This part turns a small gear motor's rotation into the piston stroke of a hand-held pipette. Datum: the lower face of its ball bearing, z up toward the motor; millimetres.

- Bearing: 5 bore, 11 outside, 5 wide. Its inner ring must take thrust both ways. The chassis bore beside it is Ø9.6.
- Motor: gearbox face at z = 16. Its shaft, Ø3 with a flat, reaches down to z = 6.
- Nut: acetal, 4 × 1 thread, 8 long. It travels from z = −34…−26 up to −10.5…−2.5. A magnet inside it rises to z = −37.
- Loads: 107 N upward while tips are stripped, 20 N downward if seals stick, 60 N mm of torque.
- With the motor off, the pistons must stay where they are.
- Greased, at 15 to 40 °C; not steamed.
- Quantity: 5,000 a year.

Thread, bearing seat and motor coupling must run true to each other, so they are turned as one piece, in free-cutting 303 stainless steel.

The 4 × 1 mm thread climbs by 1 / (π × 3.35) = 0.095. Greased acetal on steel has a friction of about 0.1, which the 30° flanks raise to 0.1 / cos 30° = 0.115, so the thread locks itself when the motor is off, but only just. The pistons' return springs push with 14 N at most. Even without friction that is 14 × 1 / (2π) = 2.2 N mm on the motor's shaft, less than the drag of such a gear motor. The screw ends 0.5 mm above the magnet's highest point, in a plain 2.7 mm point that leads the nut on.

The journal is 5.005 mm, a light press in the bearing. A 7 mm hub takes the downward pull, and an E-clip in a 4 mm groove takes the 107 N upward.

The weakest section is the 2.7 mm relief between thread and journal. It sees 107 / 5.7 = 19 N/mm² of compression and 16 × 60 / (π × 2.7³) = 16 N/mm² of shear, both small for this steel.

The hub has a 3.02 mm bore, 8 mm deep, for the motor shaft. Its 2 mm wall gives thread to an M2 set screw, which bears on the shaft's flat.

CAD program (OpenSCAD, mm):

```openscad
// Lead screw. The brief's datum, the bearing's lower face, is at z = 179 here.

$fn = 96;

LEAD_D = 4;
POINT_Z = 142.5;
LEAD_Z = 144.7;
RELIEF_D = 2.7;
RELIEF_Z = 175.2;
JOURNAL_Z = 177.2;
BEARING_Z = 179;
BEARING_BORE = 5;
BEARING_W = 5;
CLIP_GROOVE = 4;
CLIP_T = 0.7;
JOURNAL_D = BEARING_BORE + 0.005;  // k5
HUB_D = 7;
HUB_Z1 = 192.5;
SET_SCREW_Z = 189;
MOTOR_Z = 195;
MOTOR_SHAFT_D = 3;
MOTOR_SHAFT_L = 10;
eps = 0.01;

r = LEAD_D / 2;
journal = JOURNAL_D / 2;
hub = HUB_D / 2;
shoulder = BEARING_Z + BEARING_W;
groove = BEARING_Z - CLIP_T - 0.05;
bore = MOTOR_SHAFT_D / 2 + 0.01;
bore_floor = MOTOR_Z - MOTOR_SHAFT_L - 0.5;

module body() {
    rotate_extrude()
        polygon([
            [0, POINT_Z],
            [RELIEF_D / 2, POINT_Z],
            [RELIEF_D / 2, LEAD_Z],
            [r, LEAD_Z + r - RELIEF_D / 2],
            [r, RELIEF_Z],
            [RELIEF_D / 2, RELIEF_Z],
            [RELIEF_D / 2, JOURNAL_Z],
            [journal, JOURNAL_Z],
            [journal, groove],
            [CLIP_GROOVE / 2, groove],
            [CLIP_GROOVE / 2, BEARING_Z],
            [journal, BEARING_Z],
            [journal, shoulder],
            [hub, shoulder],
            [hub, HUB_Z1 - 0.3],
            [hub - 0.3, HUB_Z1],
            [0, HUB_Z1]
        ]);
}

module motor_bore() {
    rotate_extrude()
        polygon([
            [0, bore_floor - 0.9],
            [bore, bore_floor],
            [bore, HUB_Z1 + eps],
            [0, HUB_Z1 + eps]
        ]);
}

difference() {
    body();
    motor_bore();
    translate([0, 0, SET_SCREW_Z])
        rotate([90, 0, 0])
            cylinder(d = 2, h = hub + eps);  // M2
}
```
